- Front plate of a plotter's writing head. It rides on a 20 mm square arm and carries the pen's lift.
- Datum: the arm's centre line at the head's middle; x right, z up.
- Three V wheels on M5 axles: two above at (±20, 15.9), one below at (0, -15.9), set by an eccentric whose 7.1 mm spigot turns at (-0.8, -15.9). Washers on the axles are up to 15 mm across.
- Lift motor behind the plate: 42.3 mm square, 0.28 kg, shaft at (0, 50), four M3 on a 31 mm square, pilot 22 mm.
- Miniature guide rail on the front: M3 screws at (0, 0) and (0, 20).
- The pen slide moves 6 mm down and 4 mm up. It carries an M3 screw at (-15.5, -1) by which this plate must end the stroke.
- A spring's lower end is held at (-15.5, 26).
- 1,500 a year.

Nearly everything here is a hole in one plane, so a laser-cut plate of 5 mm cast acrylic fits, and all positions come from one setting.

The washers set the width: 15 mm washers at ±20 reach 27.5, and the plate is 56 wide. Its top at z = 71 is level with the motor's, and its bottom at -25 leaves room for the lower washer.

A slot takes care of the stroke without an extra stop. It is 13 mm long and 3.6 wide, so a 3 mm screw in it moves exactly 10 mm, from 6 down to 4 up.

The motor is centred by a 22.3 mm hole round its pilot, and its four screw holes are 3.6 mm so that they don't fight the pilot. The eccentric's spigot turns in a 7.3 mm hole. The only thread is an M2.5 for the spring's post, tapped after cutting.

The model, in CadQuery:

```python
"""Head plate, drawn flat about the brief's datum: its height z is y here, and the front face lies at z = 5."""

import cadquery as cq

M2_5 = 2.5
M3 = 3
M3_WIDE = 3.6
CELL = 20
SLOT_W = 6.2
SLOT_VEE = 1.5
PLATE_T = 5
PLATE_R = 3
AXLE_HOLE = 5.2
WHEEL_D = 15.2
WHEEL_CROWN = 6
WHEEL_PRESS = 0.06  # set by the eccentrics
WHEEL_OFF = (WHEEL_D + WHEEL_CROWN - SLOT_W) / 2 - SLOT_VEE - WHEEL_PRESS  # from the profile's face, with both flanks on the V
ECC_THROW = 0.8
ECC_HOLE = 7.3
MOTOR_PITCH = 31
MOTOR_PILOT_D = 22
MOTOR_HOLES = [(i * MOTOR_PITCH / 2, LIFT) for i, LIFT in ()] or [
    (i * MOTOR_PITCH / 2, k * MOTOR_PITCH / 2) for i in (-1, 1) for k in (-1, 1)
]
PILOT_HOLE = MOTOR_PILOT_D + 0.3
HEAD_W = 56
HEAD_H = 96
HEAD_LOW = -25
HEAD_WHEEL_X, HEAD_WHEEL_Z = 20, CELL / 2 + WHEEL_OFF
HEAD_WHEELS = [(-HEAD_WHEEL_X, HEAD_WHEEL_Z), (HEAD_WHEEL_X, HEAD_WHEEL_Z), (0, -HEAD_WHEEL_Z)]  # the last on an eccentric in each plate
HEAD_ECCENTRIC = (-ECC_THROW, -HEAD_WHEEL_Z)
LIFT_Z = 50
WAY_PITCH = 20
PEN_DOWN, PEN_UP = -6, 4
WAY_HOLES = [(0, 0), (0, WAY_PITCH)]
STUD_X, STOP_Z, ANCHOR_Z = 15.5, -1, 26


def head_blank(low, high):
    return (
        cq.Workplane("XY", origin=(0, (low + high) / 2, 0))
        .rect(HEAD_W, high - low)
        .extrude(PLATE_T)
        .edges("|Z")
        .fillet(PLATE_R)
    )


HEAD_TAP = (-STUD_X, ANCHOR_Z)

result = (
    head_blank(HEAD_LOW, HEAD_LOW + HEAD_H)
    .faces(">Z")
    .workplane(origin=(0, 0, 0))
    .pushPoints([(0, LIFT_Z)])
    .hole(PILOT_HOLE)
    .pushPoints([(x, LIFT_Z + y) for x, y in MOTOR_HOLES])
    .hole(M3_WIDE)
    .pushPoints(HEAD_WHEELS[:2])
    .hole(AXLE_HOLE)
    .pushPoints([HEAD_ECCENTRIC])
    .hole(ECC_HOLE)
    .pushPoints(WAY_HOLES)
    .hole(M3_WIDE)
    .pushPoints([(-STUD_X, STOP_Z + (PEN_DOWN + PEN_UP) / 2)])  # its ends stop the slide
    .slot2D(PEN_UP - PEN_DOWN + M3, M3_WIDE, 90)
    .cutThruAll()
    .pushPoints([HEAD_TAP])
    .hole(M2_5)
)
```
